This lever works the hand pump of an engine crane, and its end also turns the pump's release screw. To pump, it stands in a socket with a 26 mm bore, 75 mm deep, closed at the bottom; the socket's pivot lies 12 mm outward from that closed end and needs up to 199 N m. The hand acts 50 mm from the free end, on a push-on rubber grip with a 24.4 mm bore, 100 mm long, and may not have to push more than 450 N. The release screw has an 8 mm stem with a 3 mm cross pin, 24 mm long. Between jobs the lever stands in a holder with a 26 mm bore. Each of the 2,000 cranes a year gets one.

Length comes from the hand force. 199 N m at 450 N needs a lever of 442 mm, so the handle must be at least 504 mm long; at 600 mm the hand pushes 370 N.

A 25 mm tube slips into the socket and the holder with 1 mm of play and stretches the grip by 0.6 mm, which holds it on. With a 3 mm wall the bending at the socket's mouth is 370 N x 475 mm / 1,020 mm³ = 172 MPa, about half the yield of S355, which leaves room for a user who leans on it.

One end has a slot right across, 4.5 mm wide and 10 mm deep. The 19 mm bore passes over the screw's stem and the slot takes its cross pin, so no separate key is needed.

The tube is sawn, slotted on a mill and powder coated.

The part in FreeCAD (millimetres):

```python
"""Handle."""

import FreeCAD as App
import Part
from FreeCAD import Vector

HANDLE = (25, 3, 600)
HANDLE_SLOT = (4.5, 10)


def ring(inside, outside, length):
    return Part.makeCylinder(outside / 2, length).cut(Part.makeCylinder(inside / 2, length))


def round_tube(d, wall, length):
    return ring(d - 2 * wall, d, length)


slot = Part.makeBox(
    2 * HANDLE[0], HANDLE_SLOT[0], HANDLE_SLOT[1], Vector(-HANDLE[0], -HANDLE_SLOT[0] / 2, 0)
)
handle = round_tube(*HANDLE).cut(slot)

result = handle
Part.show(result)
```
